A small shaft in a robot's wrist takes the drive from a belt pulley to a bevel gear, at up to 6,000 rpm and 0.6 N m, and the belt pulls it sideways with about 100 N. Distances run from the point where the two gear axes cross: the gear has an 8 mm bore, an M3 set screw at 17 mm and its back at 21 mm, followed by a shim of about 0.5 mm; a double-row bearing of 8 × 22 × 11 mm, the only support, sits from 26 to 37 mm; a spacer reaches to 44.5 mm, and an 8 mm long pulley with M3 set screws near its middle comes last. The gear on the crossing axis leaves no room nearer than 8 mm, and 1,500 shafts are needed a year.

One bearing carries everything, so its inner ring must sit tight while gear and pulley still slide on. The shaft is 8.006 mm under the bearing and 7.97 mm elsewhere.

An 11 mm collar between 21.5 and 26 mm from the crossing point does two jobs: the shim and gear rest on one side and the bearing on the other. The shim then sets the gear's mesh. The shaft starts at 9 mm and ends flush with the pulley at 52.5 mm, 43.5 mm in all.

The belt acts about 12 mm beyond the bearing. That bends the shaft with 1.2 N m, or 24 MPa at 8 mm diameter, which is light work for C45. Two flats, 0.5 mm deep and 6.4 mm long, seat the gear's set screw and one of the pulley's. The shaft is turned from both ends in collets, the flats are milled, and it is blackened.

The part in build123d (millimetres):

```python
"""Pinion shaft; z = 0 is its gear end, 9 mm from the point where the gear axes cross, and z runs toward the pulley."""

import math
from dataclasses import dataclass
from build123d import *

REAR = (1, 0, 0)
LEAD = 0.5
PITCH = {2.5: 0.45, 3: 0.5, 4: 0.7, 5: 0.8, 6: 1, 8: 1.25}


def polar(r, angle, centre=(0, 0)):
    return centre[0] + r * math.cos(math.radians(angle)), centre[1] + r * math.sin(math.radians(angle))


def outline(circles, grow=0.0):
    """Lines and arcs laid anticlockwise round circles (x, y, r), as a belt runs; r is negative for a hollow."""
    turns = []
    for (x1, y1, r1), (x2, y2, r2) in zip(circles, circles[1:] + circles[:1]):
        turns.append(math.degrees(math.atan2(y2 - y1, x2 - x1) - math.acos((r1 - r2) / math.hypot(x2 - x1, y2 - y1))))
    edges = []
    for k, (x, y, r) in enumerate(circles):
        come, go = turns[k - 1], turns[k]
        sweep = (go - come) % 360 if r > 0 else -((come - go) % 360)
        x2, y2, r2 = circles[(k + 1) % len(circles)]
        edges.append(Edge.make_three_point_arc(*(polar(r + grow, come + f * sweep, (x, y)) for f in (0, 0.5, 1))))
        edges.append(Edge.make_line(polar(r + grow, go, (x, y)), polar(r2 + grow, go, (x2, y2))))
    return Wire(edges)


def box_of(u0, u1, v0, v1, r):
    """The corner circles of a rounded rectangle."""
    return [(u0 + r, v0 + r, r), (u1 - r, v0 + r, r), (u1 - r, v1 - r, r), (u0 + r, v1 - r, r)]


def around(centre, du, dv, r):
    return box_of(centre[0] - du / 2, centre[0] + du / 2, centre[1] - dv / 2, centre[1] + dv / 2, r)


@dataclass
class Cut:
    """One line of a machining drawing: features of a kind, open toward way, at points on their mouth."""
    kind: str
    name: str
    way: tuple
    at: list
    d: float = 0
    depth: float = 0
    area: Face = None
    through: bool = False
    lead: float = 0


def pocketed(name, way, area, depth):
    """A pocket that rises by depth from its floor, the area."""
    return Cut("pocket", name, way, [area.center()], area=area, depth=depth)


def cutters(cut):
    way = Vector(cut.way)
    if cut.area:
        return [Solid.extrude(cut.area, way * cut.depth)]
    over = (2.5 * PITCH[cut.d] if cut.kind == "tap" else 0.3) * cut.through
    r, tip = cut.d / 2, -cut.depth - over
    half = [(r + cut.lead, 0.01), (r + cut.lead, 0), (r, -cut.lead)] if cut.lead else [(r, 0.01)]
    half += [(r, tip)]
    if cut.kind == "tap" and not cut.through:
        half += [(r - PITCH[cut.d] / 2, tip), (r - PITCH[cut.d] / 2, tip - 2 * PITCH[cut.d])]
    if cut.kind == "ream" and not cut.through:
        half += [(r - 0.1, tip), (r - 0.1, tip - 0.6)]
    tool = Solid.revolve(Face(Wire.make_polygon([(0, 0, 0.01), *((u, 0, v) for u, v in half), (0, 0, half[-1][1])])), 360, Axis.Z)
    return [Plane(origin=p, z_dir=way) * tool for p in cut.at]


def machine(cuts):
    """Takes the features of a machining drawing out of the part in hand."""
    for way in dict.fromkeys(cut.way for cut in cuts):
        for holes in (False, True):
            tools = [t for cut in cuts if cut.way == way and holes == (cut.kind in ("drill", "ream", "tap")) for t in cutters(cut)]
            if tools:
                add(tools, mode=Mode.SUBTRACT)


def area(plane, circles, grow=0.0):
    return plane * Face(outline(circles, grow))


COLLAR = 3
SLIP = 0.03  # comes off every spigot and journal that slides home


def turned(outside, inside=(), edge=LEAD):
    """The half section (r, z) of a piece whose diameters run up from z = 0 in steps (d, to z); outer corners are chamfered, and small steps are ramps."""
    def steps(rows):
        ramps = [0, *(1.5 * (0 < b - a < 1.2) - 1.5 * (0 < a - b < 1.2) for (a, _), (b, _) in zip(rows, rows[1:])), 0]
        return [p for k, ((d, z), below) in enumerate(zip(rows, [0, *(z for _, z in rows)])) for p in ((d / 2, below - min(ramps[k], 0)), (d / 2, z - max(ramps[k + 1], 0)))]

    corners = steps(outside) + steps(inside or [(0, outside[-1][1])])[::-1]
    points = []
    for a, b, c in zip(corners[-1:] + corners, corners, corners[1:] + corners[:1]):
        come, go = Vector(b) - Vector(a), Vector(c) - Vector(b)
        size = min(edge, come.length / 3, go.length / 3)
        if b[0] and come.cross(go).Z > 0 and abs(come.dot(go)) < 1e-6:
            points += [tuple(round(v, 3) for v in Vector(b) + way.normalized() * size)[:2] for way in (-come, go)]
        else:
            points.append(b)
    return points


def spin(points):
    """Revolves a half section about z into the part in hand."""
    with BuildSketch(Plane.XZ) as half:
        Polygon(*points, align=None)
    revolve(half.sketch, Axis.Z)


PINION_BEARING = (8, 22, 11)
PINION_BEARING_Y = 26
MITRE_BACK = 21
MITRE_SCREW = 17
SHAFT_FLAT = 0.5
SHIM, PINION_SHAFT_Y, PINION_PULLEY_Y, PINION_END_Y = 0.5, 9, 44.5, 52.5  # a shim behind each mitre gear sets their backlash to 0.05
PINION_SHAFT = turned([(d, y - PINION_SHAFT_Y) for d, y in ((8 - SLIP, MITRE_BACK + SHIM), (8 + COLLAR, PINION_BEARING_Y), (8.006, PINION_BEARING_Y + PINION_BEARING[2]), (8 - SLIP, PINION_END_Y))])
PINION_SHAFT_CUTS = [pocketed("flat", REAR, area(Plane.YZ.offset(4 - SHAFT_FLAT), around((0, y - PINION_SHAFT_Y), 20, 6.4, 3.1)), 1) for y in (MITRE_SCREW, PINION_PULLEY_Y + 4)]
section = PINION_SHAFT
cuts = PINION_SHAFT_CUTS

with BuildPart() as piece:
    spin(section)
    machine(cuts)

result = piece.part
```
